One bracket carries a lid's hinges and its drive; 2,000 a year. Datum: x outward from the hinge axis, y along it from mid-lid, z up from the ledge the bracket stands on.

- Ledge: M4 nuts at x -32, y -94, -70 and 94. A wall rises outside, its inner face at x -7.8, its rim at z 47. Beyond y ±98 it curves in, to x -8.8 at y ±113.
- Three hinge blocks with feet at z 52: M3 threads at x -1, 5 mm either side of y -95, 0 and 95.
- Against a face at x -13: motor mount, M3 nuts at y -4, z 13 and 42.5; crank bearing, M4 threads at y -58, z 27 and 41; cover, M3 screws from inboard at y 13 and 31, z 12.5.
- A 4 mm lead, its plug already fitted, goes down at x -34, y 46.

A pull on the locked lid presses two hinges down with 125 N each and lifts the crank with 305 N. The lock shifts if hinge and crank move 0.1 mm apart. Used indoors.

The hinges sit outside the wall and the drive inside it, so the section is a Z: a foot on the ledge, a web inside the wall, and a top flange passing 2.5 mm over the rim. It is bent from 2.5 mm mild steel, 226 mm long, and powder coated. The web clears the wall by 2.7 mm, and by 1.7 mm at its ends, where the wall curves in.

Having hinges and crank on one piece keeps their opposed forces out of the ledge. One hinge's 125 N acts 10.5 mm from the web; on 30 mm of flange that is about 42 MPa.

Bending can't hold 0.1 mm between flange and web. The screw holes are therefore drilled in a jig afterwards. They still leave M3 screws 0.2 mm of play each way and M4 screws 0.25, so a second jig holds hinge blocks, motor mount and crank bearing in place while their screws are tightened. The faces where they sit, and those under the screw heads, are masked from the powder, which would creep. At 2 N m the bearing's two M4 screws press with about 2,500 N each; at a friction of 0.15 they hold 750 N, against the crank's 305 N.

The cover gets two pressed-in M3 nuts, as its screws come from inboard. The lead's 10 mm hole takes a grommet, and a 5 mm slot opens it to the foot's edge, so the lead is laid in with its plug on.

The part in build123d (millimetres):

```python
"""Lid bracket. Here the hinge axis is at x = 206 and the ledge at z = 568; y is the brief's."""

from build123d import *

HINGE_X = 206
HINGE_Y = 95
KNUCKLE_R = 4
BLOCK_STEM = 6
BLOCK_SCREW_Y = 5
MOTOR_Z = 602
BEARER_Y = -54
BEARER_T = 8
BEARER_PITCH = 14
COVER_SCREW_Z = 580.5
COVER_SCREWS = (13, 31)
BRACKET_X, BRACKET_TOP, BRACKET_HALF, BRACKET_SCREW_X, BRACKET_SCREWS = 193, 620, 113, 174, (-94, -70, 94)
BRACKET_T = 2.5
MOUNT_SCREW_Y = -4
MOUNT_SCREWS = (581, 610.5)
LID_LEAD = (172, 46)
LID_LEAD_SLOT = 5
LEDGE_Z = 568
TUB_A = 158
CLEAR = {3: 3.4, 4: 4.5, 5: 5.5, 6: 6.6}
CLINCH = {3: 4.2, 4: 5.4, 5: 6.4}  # holes for self-clinching nuts and standoffs
HINGE_YS, BLOCK_X = (-HINGE_Y, 0, HINGE_Y), BLOCK_STEM / 2 - KNUCKLE_R
BRACKET_BACK = BRACKET_X + BRACKET_T


def level(z):
    return Plane.XY.offset(z)


def along(x):
    """The y-z plane at x."""
    return Plane.YZ.offset(x)


HINGE_SCREWS = [(HINGE_X + BLOCK_X, y + s * BLOCK_SCREW_Y) for y in HINGE_YS for s in (-1, 1)]
BEARER_SCREWS = [(BEARER_Y - BEARER_T / 2, MOTOR_Z + s * BEARER_PITCH / 2) for s in (-1, 1)]


def bent(points, t, radius=None):
    """The section of a bent sheet: one face runs through the points, and the metal lies to its left."""
    radius, points = radius or t, [Vector(p) for p in points]
    ways = [(b - a).normalized() for a, b in zip(points, points[1:])]
    lefts = [Vector(-w.Y, w.X) * t for w in ways]
    others = [points[0] + lefts[0], *(p + a + b for p, a, b in zip(points[1:], lefts, lefts[1:])), points[-1] + lefts[-1]]
    with BuildSketch() as section:
        Polygon(*points, *others[::-1], align=None)
        for near, far, before, after in zip(points[1:], others[1:], ways, ways[1:]):
            outer, inner = (near, far) if before.cross(after).Z > 0 else (far, near)
            fillet(section.vertices().sort_by_distance(outer)[0], radius + t)
            fillet(section.vertices().sort_by_distance(inner)[0], radius)
    return section.sketch


def bore(plane, depth, *patterns):
    """Holes into the part being built, from the plane against its normal. A pattern is (diameter, places); a thread has its major diameter."""
    for diameter, places in patterns:
        for place in places:
            add(Solid.make_cylinder(diameter / 2, depth, Plane(plane.from_local_coords(tuple(place)), z_dir=-plane.z_dir)), mode=Mode.SUBTRACT)


section = bent([(TUB_A + 2, LEDGE_Z), (BRACKET_BACK, LEDGE_Z), (BRACKET_BACK, BRACKET_TOP - BRACKET_T), (HINGE_X + 6, BRACKET_TOP - BRACKET_T)], BRACKET_T)
with BuildPart() as bracket:
    extrude(Plane.XZ * section, BRACKET_HALF, both=True)
    corners = bracket.edges().filter_by(Axis.Z).group_by(Axis.X)
    fillet([*corners[0], *corners[-1]], 6)
    bore(level(LEDGE_Z + BRACKET_T), BRACKET_T, (CLEAR[4], [(BRACKET_SCREW_X, y) for y in BRACKET_SCREWS]), (10, [LID_LEAD]))
    # The motor's lead is laid into its hole from the edge
    with BuildSketch(level(LEDGE_Z)), Locations(LID_LEAD):
        Rectangle(LID_LEAD[0] - TUB_A, LID_LEAD_SLOT, align=(Align.MAX, Align.CENTER))
    extrude(amount=BRACKET_T, mode=Mode.SUBTRACT)
    bore(along(BRACKET_BACK), BRACKET_T, (CLEAR[3], [(MOUNT_SCREW_Y, z) for z in MOUNT_SCREWS]), (CLINCH[3], [(y, COVER_SCREW_Z) for y in COVER_SCREWS]), (CLEAR[4], BEARER_SCREWS))
    bore(level(BRACKET_TOP), BRACKET_T, (CLEAR[3], HINGE_SCREWS))

result = bracket.part
```
